- Half of the fork that joins one finger link of a robotic hand to the next. It carries the joint's free-running side and hides the cable.
- Datum: joint axis z, origin in mid joint; the next link's flat face is at x -12.5.
- The link between the fork's cheeks has a round nose, radius 9, reaching z -6.5. On it the flange of the pivot's bearing, 9.8 across, stands out to z -6.85 and takes this half's thrust. Beyond the nose its full-width block begins 5.5 from the axis, and it must swing 90 degrees both ways.
- Overall limit: z -11.3.
- A hollow pivot, 8.04 across, needs a seat 3 deep from z -7. A cable spool's 2 mm peg stands 0.7 beyond it at (1.5, 0.8).
- The cable's plug passes from pivot to next link through a way 7.4 × 2.4, centred at z -8.8.
- M1.6 threads in the next link at y ±7.5, z -7.5.
- The fork's other half has a tongue 1.4 thick on that link, z -2.55 to 5.35. Two 2 mm dowels stand 0.8 out of it at y ±7, z 3.
- 190 N sideways at the pivot for 3 s. 2,000 a year.

The cheek gets all the room there is: from z -7, half a millimetre off the nose and 0.15 off the bearing's flange, to -11.3. Those 4.3 mm hold the cable's tunnel, with 0.6 of metal inside it and 1.3 outside.

Its neck is 9.6 wide, so it passes the link's block with 0.7 to spare at full bend. Milled from 7075, it bends in its own plane under 190 N × 9.5 mm = 1.8 N m. The section left by the tunnel has about 49 mm³, so the stress is about 37 MPa.

The base is 3 mm thick and clears the nose by 0.5. Where the other half's tongue lies, the base steps up and laps over it. The dowels enter blind holes in this lap, so they tie both halves together and no screw has to locate them.

The two M1.6 heads lie in open notches with 1.4 mm under them, where a key reaches past the nose. The pivot's seat is an 8 mm bore, for a press of 0.04.

The part in OpenSCAD (millimetres):

```openscad
// Idler yoke.

$fn = 96;
eps = 0.01;

LINK = 38.8;  // bending axis to bending axis
SMALL = [1.8, 3.3, 1.6];  // the M1.6 screw of the fingers: clearance hole, width of the head's notch, depth of the head
WIDTH = 22.6;
THICK = 18;
BASE = 26.3;
SIDE = WIDTH / 2;
HALF = THICK / 2;
EDGE = 0.6;  // chamfer on the links; the cheek's outer edge gets 0.2 less
CHEEK_EDGE = EDGE - 0.2;
SEAM = -2.6;
BOLTS = 15;
LOCATORS = [[7, 3], [-7, 3]];
LOCATOR = 2;
DOWEL_PLAY = 0.03;  // every dowel is tight in one piece, and has this play in the others
DOWEL_BLIND = 2.3;  // depth of its hole in a yoke
WIRE_Z = -8.8;  // middle of the jumper's way
PLUG_WAY = [7.4, 2.4];  // the slot that passes its plug
YOKE = LINK - BASE;
YOKE_T = 3;
CHEEK_Z = 7;
IDLER_CHEEK = 4.8;
IDLER_FLARE = 2.8;
YOKE_BEVEL = 1;
HEAD_SEAT = YOKE_T - SMALL[2];  // metal under the head of a sunk M1.6
LAP = [SEAM, 5.3];  // the two halves overlap between these heights, the drive half underneath
LAP_PLAY = [0.02, 0.1];  // gaps along and across
YOKE_HOLE = 2.6;
YOKE_HOLE_Y = -4.9;
DIMPLE = [4.8, 2.4, 0.4];  // in one edge of the idler cheek: length, width, depth
DIMPLE_AT = [-4.2, -8.9];  // x and z
PIVOT_D = 8;
PIVOT_FLOOR = -10;
SPOOL_PLAY = 0.2;
SPOOL_PEG = [2, 0.7];
SPOOL_PEG_AT = [1.5, 0.8];

under = YOKE_T - YOKE;
split = HEAD_SEAT - YOKE;
top = LAP[1] - LAP_PLAY[1] / 2;
step = LAP[0] - LAP_PLAY[1] / 2;


module block(x, y, z) {
    translate([x[0], y[0], z[0]])
        cube([x[1] - x[0], y[1] - y[0], z[1] - z[0]]);
}

module slot(length, width) {
    hull()
        for (s = [1, -1])
            translate([s * (length - width) / 2, 0])
                circle(d = width);
}

// A hole into the back of the yoke, at y and z.
module bore(at, d, depth) {
    translate([-YOKE - eps, at[0], at[1]])
        rotate([0, 90, 0])
            cylinder(d = d, h = depth + eps);
}

// A convex outline from the outer side of the cheek up to z, its lower edge chamfered.
module cheek_part(z) {
    hull() {
        translate([0, 0, -SIDE])
            linear_extrude(z + SIDE)
                offset(delta = -CHEEK_EDGE)
                    children();
        translate([0, 0, -SIDE + CHEEK_EDGE])
            linear_extrude(z + SIDE - CHEEK_EDGE)
                children();
    }
}

// The base runs past the back of the yoke, so that its edge there stays sharp once cut.
module base() {
    difference() {
        cheek_part(top)
            polygon([
                [-YOKE - 1, -HALF],
                [under - YOKE_BEVEL, -HALF],
                [under, -HALF + YOKE_BEVEL],
                [under, HALF - YOKE_BEVEL],
                [under - YOKE_BEVEL, HALF],
                [-YOKE - 1, HALF]
            ]);
        block([-YOKE - 2, -YOKE], [-HALF - 1, HALF + 1], [-SIDE - 1, top + 1]);
    }
}

module neck() {
    cheek_part(-CHEEK_Z)
        union() {
            circle(IDLER_CHEEK);
            translate([under - 1, -IDLER_CHEEK])
                square([1 - under, 2 * IDLER_CHEEK]);
        }
}

// The fillets between neck and base, with the chamfer along their lower edge.
module flares() {
    x = under + IDLER_FLARE;
    y = IDLER_CHEEK + IDLER_FLARE;
    h = SIDE - CHEEK_Z;
    difference() {
        block([under - EDGE, x], [-y, y], [-SIDE, -CHEEK_Z]);
        for (s = [1, -1])
            translate([x, s * y, -SIDE])
                rotate_extrude()
                    polygon([
                        [0, -eps],
                        [IDLER_FLARE + CHEEK_EDGE + eps, -eps],
                        [IDLER_FLARE, CHEEK_EDGE],
                        [IDLER_FLARE, h + eps],
                        [0, h + eps]
                    ]);
    }
}

// A cheek with its share of the base.
module yoke_half() {
    screws = [for (s = [1, -1]) [s * BOLTS / 2, -BOLTS / 2]];
    difference() {
        union() {
            base();
            neck();
            flares();
        }
        // the other half laps here
        block([-YOKE - 1, split + LAP_PLAY[0]], [-HALF - 1, HALF + 1], [step, top + 1]);
        // the heads of the screws lie in open notches
        for (p = screws)
            translate([split, p[0] + sign(p[0]) * 1.5, p[1]])
                rotate([90, 0, 90])
                    linear_extrude(YOKE)
                        slot(3 + SMALL[1], SMALL[1]);
        for (p = screws)
            bore(p, SMALL[0], YOKE_T);
        bore([YOKE_HOLE_Y, 0], YOKE_HOLE, YOKE_T + eps);
        for (p = LOCATORS)  // blind in the idler half
            bore(p, LOCATOR + DOWEL_PLAY, DOWEL_BLIND);
    }
}


difference() {
    yoke_half();
    translate([0, 0, PIVOT_FLOOR])
        cylinder(d = PIVOT_D, h = -CHEEK_Z - PIVOT_FLOOR + eps);
    translate([SPOOL_PEG_AT[0], SPOOL_PEG_AT[1], PIVOT_FLOOR - SPOOL_PEG[1] - 0.1])
        cylinder(d = SPOOL_PEG[0] + SPOOL_PLAY, h = SPOOL_PEG[1] + 0.1 + eps);
    // the jumper runs in this tunnel
    translate([-YOKE - eps, 0, WIRE_Z])
        rotate([90, 0, 90])
            linear_extrude(YOKE - PIVOT_D / 4 + eps)
                slot(PLUG_WAY[0], PLUG_WAY[1]);
    translate([DIMPLE_AT[0], IDLER_CHEEK + eps, DIMPLE_AT[1]])
        rotate([90, 0, 0])
            linear_extrude(DIMPLE[2] + eps)
                slot(DIMPLE[0], DIMPLE[1]);
}
```
